The rear end of a motor needs a housing for its encoder board. Datum: the front face, which lies on the brake's rear face; depths run rearward, angles counterclockwise from the signal connector's direction, seen from the front.

- Brake: 62 mm across; centring spigot 20 mm across, 1.5 long; three M3 threads on a 47 mm circle at 108°, for button-head screws with heads 1.65 high.
- Board: 54 mm across, 1.6 thick, front face at 4.5, centred by this piece; three M2.5 screws on 48.5 mm at 30°.
- Cover: meets the rear face at 12, seals on a ring 56 to 60 mm across; four M3 screws on 67.5 mm at 45°. It must be easy to push off.
- Connector bracket: sits against a flat 36 mm from the axis and on the front face; two M2.5 screws at 32 mm out, ±12 mm across. Eight cores with an 11.8 × 3.6 mm plug pass inward at depth 8.
- Largest diameter 90 mm. Dusty air, up to 80 °C.
- 400 a year.

The board must sit true to the shaft, so the centring bore for the spigot and the bore for the board are turned from 6061-T6 bar on one axis. The front bore is 20 mm, the board's is 54.2 mm. A ledge at 4.5 mm carries the board, and the M3 heads sink 2 mm into it, so they lie below the board.

The outside is 79 mm. That makes a rim wide enough for the sealing ring first, with the cover's and the bracket's screws outside it, so none of their holes leaks inward.

One side is cut flat at 36 mm for the bracket. A window there, 14.5 × 3.8 mm, passes the plug of the cores. The bracket's screws go in from the rear through 8 mm deep counterbores, so the cover hides them.

Two 3 mm holes run right through the rim. A pin pushed in from the front lifts the cover. Black powder coat protects the outside.

CAD program (OpenSCAD, mm):

```openscad
// Encoder housing. The front face is at z = 0 and depths run toward -z; x points to the signal connector.

$fn = 96;
eps = 0.01;

LEAD_IN = 0.4;
PITCH_M3 = 0.5;
CLEAR_M2_5 = 2.9;
CLEAR_M3 = 3.4;
CENTRING_D = 20;
ENCODER_D = 79;
ENCODER_L = 12;
DSUB_ANGLE = -63;

// Circles of holes: diameter, count, angle of the first
PUSH_HOLES = [66, 2, 90];  // a pin through these lifts the cover
PUSH_HOLE_D = 3;
COVER_SCREWS = [67.5, 4, 45];
COVER_TAP = [3, 6.5, 8.5];  // thread, its depth, drilled depth
FLOOR_T = 2;
LEDGE_Z = -4.5;
LEDGE_BORE = 43;
ENCODER_BORE = 54.2;  // the bore centres the board
HOUSING_SCREWS = [47, 3, 45];
HOUSING_WELL_D = 6;
HOUSING_WELL_DEPTH = 2;
BOARD_SCREWS = [48.5, 3, 60];
BOARD_SCREW_D = 2.5;
BOARD_TURN = 90;
BRACKET_X = 36;
CORE_WINDOW = [14.5, 3.8];  // the plug of the cores passes the window
CORE_WINDOW_Z = -8;
FRONT_CHAMFER = 0.5;
BACK_CHAMFER = 0.8;
BRACKET_SCREWS = [[32, -12], [32, 12]];
BRACKET_WELL_D = 5;
BRACKET_WELL_DEPTH = 8;

module half_section() {
    polygon([
        // outside, front to back
        [ENCODER_D / 2 - FRONT_CHAMFER, 0],
        [ENCODER_D / 2, -FRONT_CHAMFER],
        [ENCODER_D / 2, -ENCODER_L + BACK_CHAMFER],
        [ENCODER_D / 2 - BACK_CHAMFER, -ENCODER_L],
        // inside, back to front
        [ENCODER_BORE / 2 + LEAD_IN, -ENCODER_L],
        [ENCODER_BORE / 2, -ENCODER_L + LEAD_IN],
        [ENCODER_BORE / 2, LEDGE_Z],
        [LEDGE_BORE / 2, LEDGE_Z],
        [LEDGE_BORE / 2, -FLOOR_T],
        [CENTRING_D / 2, -FLOOR_T],
        [CENTRING_D / 2, -LEAD_IN],
        [CENTRING_D / 2 + LEAD_IN, 0]
    ]);
}

module around(ring, z, turn = 0) {
    for (k = [0 : ring[1] - 1])
        rotate([0, 0, ring[2] + turn + 360 * k / ring[1]])
            translate([ring[0] / 2, 0, z])
                children();
}

// The holes below start at z = 0 and go up into the part.
module drilled(d, depth) {
    translate([0, 0, -eps])
        cylinder(d = d, h = depth + eps);
}

module counterbored(d, well_d, well_depth, through) {
    drilled(d, through + eps);
    drilled(well_d, well_depth);
}

module tapped(thread, depth, core_depth) {
    drilled(thread, depth);
    drilled(thread - PITCH_M3, core_depth);
}

module through_hole(d) {
    translate([0, 0, -ENCODER_L - eps])
        cylinder(d = d, h = ENCODER_L + 2 * eps);
}

// A slot across the axis, cut along x.
module window(size, z, length) {
    translate([0, 0, z])
        rotate([90, 0, 90])
            linear_extrude(length)
                hull()
                    for (side = [-1, 1])
                        translate([side * (size[0] - size[1]) / 2, 0])
                            circle(d = size[1]);
}

difference() {
    rotate_extrude($fn = 240)
        half_section();

    // flat for the bracket
    translate([BRACKET_X, -ENCODER_D / 2, -ENCODER_L - 1])
        cube([ENCODER_D, ENCODER_D, ENCODER_L + 2]);

    window(CORE_WINDOW, CORE_WINDOW_Z, BRACKET_X + eps);

    around(HOUSING_SCREWS, LEDGE_Z, -DSUB_ANGLE)
        counterbored(CLEAR_M3, HOUSING_WELL_D, HOUSING_WELL_DEPTH, -LEDGE_Z);

    for (p = BRACKET_SCREWS)
        translate([p[0], p[1], -ENCODER_L])
            counterbored(CLEAR_M2_5, BRACKET_WELL_D, BRACKET_WELL_DEPTH, ENCODER_L);

    around(BOARD_SCREWS, 0, BOARD_TURN)
        through_hole(BOARD_SCREW_D);

    around(COVER_SCREWS, -ENCODER_L)
        tapped(COVER_TAP[0], COVER_TAP[1], COVER_TAP[2]);

    around(PUSH_HOLES, 0)
        through_hole(PUSH_HOLE_D);
}
```
